Datum: a robot arm's shoulder axis, with y measured left from the arm's middle plane, in mm.
- A servo turns this lever through 80°, and it moves the forearm by a push rod.
- Servo horn: inner face at y 10, hub 7.2 across, arm 1.5 thick and 16 long. A 2 mm screw holds it from the inner side, head 3.8 across. The servo's collar ends at y 14.2.
- Push rod: M3 pivot 29 from the axis; the rod is 9 wide and lies between y 3.4 and 7.0.
- A fixed rib, y 3.3 to 6.7, has an 8 mm bore on the axis.
- A loose 4 mm pin on the axis ends at y 6 and needs its left end carried.
- With the servo stalled, the rod pulls with up to 15 N.
- 100 pieces a year.

The rod pulls beside the lever, which would tilt the servo's output. So a 7.8 mm trunnion reaches from the crank into the rib's bore and takes the pull in nearly the rod's own plane. It is hollow: its 4.1 mm bore holds the pin's end and lets the horn's screw pass, down to a 1.8 mm floor.

The lever is 5.1 mm thick, from y 7.3 to 12.4. That leaves 0.3 mm to the rod and 1.8 mm to the servo's collar. It tapers from 12 mm at the axis to 9 mm at the pivot. The horn lies in a 2.4 mm deep pocket of its own shape, so its arm carries the torque and the screw only holds it in.

It is printed flat in PLA, trunnion up. The pivot is then drilled to 3.1 mm and the pin's bore to 4.1 mm.

CAD program (CadQuery, mm):

```python
"""Crank."""

import math
import cadquery as cq

PIVOT_HOLE = 3.1  # drilled out after printing
HEAD_POCKET = 6  # for an ISO 7045 M3 head
CLEAR_20 = 2.4
PUSH_PLAY = 0.1  # all round a horn, bearing or pilot that is pushed home
MOUTH = 0.3
LAYER = 0.2
SERVO_EAR_T = 2.5
HORN_TOP = 15
HORN_HUB_D = 7.2
HORN_REACH = 16
HORN_POCKET = 2.4
HORN_FLOOR = 1.8  # printed floor under the head of a horn's screw
CHEEK_OUT = 22.5
RIB_IN = 3.3
RIB_OUT = 6.7
RIB_PLAY = 0.6  # beside each rib: it takes up the tolerances of cheek, servo, horn and link
HORN_Y = CHEEK_OUT + SERVO_EAR_T - HORN_TOP
PIN_HOLE = 4.1
TRUNNION_HOLE = 8  # the crank runs in the left rib, in the plane of its rod
CRANK_L = 29
ARM_H = 12
ROD_W = 9
FORE_LEFT = 11
CRANK_IN = RIB_OUT + RIB_PLAY


def polar(r, angle, about=(0, 0)):
    return about[0] + r * math.cos(math.radians(angle)), about[1] + r * math.sin(math.radians(angle))


def side(y):
    """A side view's workplane at y; it extrudes toward -y."""
    return cq.Workplane("XZ", origin=(0, y, 0))


def mouths(body):
    """The rims of all holes and pockets in the flat faces built so far."""
    return [e for face in body.faces("%PLANE").vals() for w in face.innerWires() for e in w.Edges()]


def roof_steps(hole, pocket):
    """A slot and a square, one layer each, let the printer bridge round a hole in a pocket's roof."""
    return (
        side(0)
        .box(pocket, hole + 0.1, LAYER, centered=(True, True, False))
        .union(side(0).box(hole + 0.1, hole + 0.1, 2 * LAYER, centered=(True, True, False)))
        .intersect(side(0).circle(pocket / 2).extrude(2 * LAYER))
    )


def horn_plan(plane, play=0):
    """The horn's outline: a round hub and a tapered arm with a round tip."""
    hub = HORN_HUB_D / 2 + play
    tip = HORN_REACH - 1.7
    root_w, tip_w = 2.6 + play, 1.7 + play
    taper = math.atan((root_w - tip_w) / tip)
    x, z = polar(hub, 90 - math.degrees(taper + math.acos(root_w * math.cos(taper) / hub)))  # the arm leaves the hub here
    return (
        plane.moveTo(x, z)
        .lineTo(tip, tip_w)
        .threePointArc((tip + tip_w, 0), (tip, -tip_w))
        .lineTo(x, -z)
        .threePointArc((-hub, 0), (x, z))
        .close()
    )


out = HORN_Y + HORN_POCKET
lean = math.degrees(math.acos((ARM_H - ROD_W) / 2 / CRANK_L))
crank = (
    side(out)
    .moveTo(*polar(ARM_H / 2, lean))
    .lineTo(*polar(ROD_W / 2, lean, (CRANK_L, 0)))
    .threePointArc((CRANK_L + ROD_W / 2, 0), polar(ROD_W / 2, -lean, (CRANK_L, 0)))
    .lineTo(*polar(ARM_H / 2, -lean))
    .threePointArc((-ARM_H / 2, 0), polar(ARM_H / 2, lean))
    .close()
    .moveTo(CRANK_L, 0)
    .circle(PIVOT_HOLE / 2)
    .extrude(out - CRANK_IN)
)
# a hollow trunnion runs in the left rib and carries the pin's end
crank = crank.union(side(CRANK_IN).circle(TRUNNION_HOLE / 2 - PUSH_PLAY).extrude(CRANK_IN - RIB_IN - LAYER))
crank = crank.faces("<Y").edges().chamfer(MOUTH)
crank = crank.cut(side(HORN_Y - HORN_FLOOR).circle(PIN_HOLE / 2).extrude(HORN_Y))
crank = crank.cut(horn_plan(side(out), PUSH_PLAY).extrude(HORN_POCKET))
crank = crank.newObject(mouths(crank)).chamfer(MOUTH)
crank = crank.cut(side(out).circle(CLEAR_20 / 2).extrude(2 * out))
crank = crank.cut(
    roof_steps(CLEAR_20, HORN_HUB_D + 2 * PUSH_PLAY)
    .rotate((0, 0, 0), (0, 1, 0), 90)
    .translate((0, HORN_Y, 0))
)
# pocket for the pivot screw's head
crank = crank.cut(side(out).moveTo(CRANK_L, 0).circle(HEAD_POCKET / 2).extrude(out - FORE_LEFT))
crank = crank.cut(roof_steps(PIVOT_HOLE, HEAD_POCKET).translate((CRANK_L, FORE_LEFT, 0)))

result = crank
```
